The only control of a floor robot is an oval button in its dome, pressed by thumb onto a switch below. Datum: the button's vertical axis, 50.5 mm from the dome's; z from the floor, long axis toward the dome's middle.
- Dome skin at radius r: z = 20.5 + 30.7 (1 − (r/114.85)^2.36)^(1/2.36).
- Ring round the button: bore 44.1 x 21.1 mm above a step at z 41, narrowing upward by 0.6°; 44.5 x 23.6 mm below the step.
- Switch: plunger 3.5 mm across, top at z 33, on the axis; 1.6 N, 0.25 mm travel.
- Sponge membrane between z 37 and 38 with a 2 mm hole, to be closed by the button.
- Thumb load 30 N.
- Tolerances must never hold the switch pressed, and the button must not fall out.
- 50,000 a year.

A button that shows in the dome needs a clean skin, so it is moulded in ABS with its parting at a hidden flange.

The body is 43.7 x 20.7 mm, about 0.2 mm free of the ring on each side. The flange is 23 mm wide and 1.2 mm thick, and catches under the ring's step along both long sides. It lies 0.5 mm below the step when the button rests on the switch; that free height takes up the tolerances, so the ring can't press the button down.

A stem 14 mm long reaches the plunger. It tapers from 4.1 to 3.8 mm and is cored from its tip up to the skin, round a pin that tapers from 2.4 to 2.1 mm. Its tip meets the plunger's flat top, 3.2 mm across inside the chamfer, on a ring of 3.5 mm² and carries the thumb there at 30 N / 3.5 mm² = 8.6 MPa, which ABS bears easily. At the membrane the stem is 3.9 mm thick and would stretch the 2 mm hole to nearly twice its width. The membrane's designer is therefore asked for a hole of 2.8 mm, which the stem still fills tightly.

The top is hollowed to about 2 mm, which leaves 1.7 mm under the thumb's pad, and the sides to 1.5 mm against sink marks. A solid stem would spoil this: even one of 3 mm is too thick for the 1.7 mm skin, which bears about 1 mm, and a sink mark would show in the middle of the pad. The core leaves the stem a wall of 1 mm at the skin and 0.7 mm at the tip. In a 3 mm stem the core pin would be at most 1.5 mm thick and 14 mm long, and the melt would bend it; hence the thicker stem. A pad of 32 x 14 mm, 0.35 mm deep, guides the thumb. A small notch in the flange keeps the gate's stub off the ring.

The model, in build123d:

```python
"""Button. The origin is on the dome's axis at floor level, z up; the button's own axis stands at x = -50.5."""

import functools
import math
from build123d import *

RADIUS = 115
SEAM = 14.5  # where the white dome meets the black base
TOP = 51.2  # crown of the dome
SHOULDER, FULLNESS = 20.5, 2.36  # the crown is a superellipse that springs from this height
RIM_DRAFT = 0.15
RIB = 1.5
DRAFT = 0.6
GATE_WELL_DEEP = 0.6
BUTTON_X, RING_L, RING_W, RING_T = -50.5, 47, 24, 1.5
PAD_L, PAD_W, PAD_DEEP = 32, 14, 0.35  # finger pad in the button
RING_FOOT, RING_STEP, RING_SKIRT_W = 38, 41, 26.6  # the skirt is wider, for the button's flange
STEM_D, STEM_BORE = 4.1, 2.4  # the stem at the skin, and its core at the tip
BUTTON_FREE, BUTTON_FLANGE_T = 0.5, 1.2  # the button rests on the switch with this much room under the ring, so no tolerance can hold it pressed
BUTTON_FLANGE_W, BUTTON_NOTCH_L = RING_SKIRT_W - 2 * (RING_T + 0.3), 4  # the button's gate lies in a notch of its flange
PLAY = 0.15  # a side, between mouldings
BOARD_Z = 26.4
MAIN_T = 1.6
SWITCH_H = 5
UP = (Align.CENTER, Align.CENTER, Align.MIN)
CUT = Mode.SUBTRACT


def level(z):
    return Plane.XY.offset(z)


def post(place, z0, z1, d, mode=Mode.ADD, draft=DRAFT):
    """A drafted round boss or hole: d across at z0, narrowing toward z1."""
    high = abs(z1 - z0)
    add(Solid.make_cone(d / 2, d / 2 - high * math.tan(math.radians(draft)), high, Plane((*place, z0), z_dir=(0, 0, z1 - z0))), mode=mode)


def crown(r, wall=0.0):
    """Height of the dome at radius r; with wall, of a surface that far inside it."""
    return SHOULDER + (TOP - wall - SHOULDER) * max(1 - (r / (RADIUS - RIM_DRAFT - wall)) ** FULLNESS, 0) ** (1 / FULLNESS)


@functools.cache
def crown_body(wall=0.0):
    rim = RADIUS - RIM_DRAFT - wall
    radii = [rim * math.sin(math.radians(a)) ** (2 / FULLNESS) for a in range(0, 91, 6)]
    with BuildPart() as body:
        with BuildSketch(Plane.XZ.rotated((0, 0, 160))):
            with BuildLine():
                Spline(*[(r, crown(r, wall)) for r in radii], tangents=[(1, 0), (RIM_DRAFT, SEAM - SHOULDER)])
                Polyline((rim, SHOULDER), (rim + RIM_DRAFT, SEAM), (0, SEAM), (0, TOP - wall))
            make_face()
        revolve()
    return body.part


def button_outline(z, length, width):
    with BuildSketch(level(z), mode=Mode.PRIVATE) as outline:
        with Locations((BUTTON_X, 0)):
            SlotOverall(length, width)
    return outline.sketch


length, width, foot = RING_L - 2 * (RING_T + PLAY), RING_W - 2 * (RING_T + PLAY), RING_STEP - BUTTON_FREE - BUTTON_FLANGE_T
with BuildPart() as button:
    extrude(button_outline(foot + BUTTON_FLANGE_T, length, width), 15, taper=DRAFT)
    add(crown_body(-0.1), mode=Mode.INTERSECT)
    extrude(button_outline(foot, length + 0.2, BUTTON_FLANGE_W), BUTTON_FLANGE_T)  # flange, caught under the ring's step
    with Locations((BUTTON_X, BUTTON_FLANGE_W / 2, foot)):  # notch for the gate
        Box(BUTTON_NOTCH_L, 2 * GATE_WELL_DEEP, BUTTON_FLANGE_T, align=UP, mode=CUT)
    add(extrude(button_outline(foot, length - 2 * RIB, width - 2 * RIB), 15, taper=DRAFT, mode=Mode.PRIVATE) & crown_body(2), mode=CUT)
    add(extrude(button_outline(RING_FOOT, PAD_L, PAD_W), 15, mode=Mode.PRIVATE) - crown_body(PAD_DEEP - 0.1), mode=CUT)
    post((BUTTON_X, 0), crown(-BUTTON_X, 1.2), BOARD_Z + MAIN_T + SWITCH_H, STEM_D)  # stem on the switch
    post((BUTTON_X, 0), BOARD_Z + MAIN_T + SWITCH_H, crown(-BUTTON_X, 2), STEM_BORE, CUT)  # cored up to the skin, against a sink mark in the pad

result = button.part
```
